This part seats a 270 g battery, 42 mm long, 51 mm wide and 51 mm high, on the right edge of a small robot's stepped deck. In plan, measure from the battery's centre. The deck steps up by 6 mm at 4 mm behind it and ends 4.5 mm outboard. M3 threads in the 3 mm deck plates lie 15 mm ahead (lower level) and 17 mm behind (upper level), each at 5.5 and 19.5 mm inboard. A separate hold-down needs the battery's underside 10 mm above the upper level. Outboard of the deck, a moving rubber track runs 6 mm below the lower level. The robot bumps into furniture at 0.23 m/s; one tray is needed a year.

The tray has to bridge a step, lift the battery and stop it sliding, all in one piece, and only one is wanted. Printing in ABS suits that; the stepped underside is supported during the print.

The floor is 16 mm deep over the lower deck and 10 mm over the upper, so the battery stands level. A rim 9 mm high and 1.8 mm thick surrounds it with 0.3 mm of play. The battery's centre lies 4.5 mm inside the deck's edge, so its weight bears on the deck although the tray overhangs. No part of the tray goes below the lower deck's surface, which keeps the track clear.

Four countersunk M3 screws sit 3 mm below the battery, so no head touches its case. The front pair is 16 mm long and the rear pair 10 mm, to suit the step. Two windows take out floor that the battery's flat case can bridge.

CAD program (CadQuery, mm):

```python
"""Battery tray, drawn in the robot's coordinates.

The front is at -x and the robot's right side, outboard here, at +y. The battery's centre in plan is at BATTERY, and the lower deck's surface at z = 57.
"""

import cadquery as cq

CLEAR_M3 = 3.4
SINK_M3 = 6.7
FRONT_DECK_Z = 57
REAR_DECK_X, REAR_DECK_Z = (46, 135), 63
BATTERY = (42, 55.5)
BATTERY_SIZE = (42, 51, 51)
TRAY_FLOOR, TRAY_SINK = 10, 3  # the screws are sunk so far below the battery
BATTERY_Z = REAR_DECK_Z + TRAY_FLOOR
TRAY_PLAY, TRAY_WALL, TRAY_RIM_H = 0.3, 1.8, 9
TRAY_WINDOWS = [(44.5, 21, 21), (67.5, 35, 20)]  # y, length, width; between the screws and beyond them
TRAY_FRONT_SCREWS, TRAY_REAR_SCREWS = [(27, 36), (27, 50)], [(59, 36), (59, 50)]


def rounded_block(length, width, height, radius, origin):
    return (
        cq.Workplane("XY", origin=origin)
        .box(length, width, height, centered=(True, True, False))
        .edges("|Z")
        .fillet(radius)
    )


room = (BATTERY_SIZE[0] + 2 * TRAY_PLAY, BATTERY_SIZE[1] + 2 * TRAY_PLAY)
tray = rounded_block(
    room[0] + 2 * TRAY_WALL,
    room[1] + 2 * TRAY_WALL,
    BATTERY_Z + TRAY_RIM_H - FRONT_DECK_Z,
    3,
    (*BATTERY, FRONT_DECK_Z),
)
tray = tray.cut(rounded_block(*room, TRAY_RIM_H, 3 - TRAY_WALL, (*BATTERY, BATTERY_Z)))
for y, length, width in TRAY_WINDOWS:
    tray = tray.cut(
        rounded_block(length, width, BATTERY_Z - FRONT_DECK_Z, 3, (BATTERY[0], y, FRONT_DECK_Z))
    )

# it bridges the step between the decks
tray = tray.cut(
    cq.Workplane("XY", origin=(REAR_DECK_X[0] - TRAY_PLAY, BATTERY[1], FRONT_DECK_Z))
    .box(room[0], 2 * room[1], REAR_DECK_Z - FRONT_DECK_Z, centered=(False, True, False))
)

screws = TRAY_FRONT_SCREWS + TRAY_REAR_SCREWS
tray = (
    tray.copyWorkplane(cq.Workplane("XY", origin=(0, 0, BATTERY_Z - TRAY_SINK)))
    .pushPoints(screws)
    .circle(SINK_M3 / 2)
    .cutBlind(TRAY_SINK)
    .pushPoints(screws)
    .cskHole(CLEAR_M3, SINK_M3, 90)
)

result = tray
```
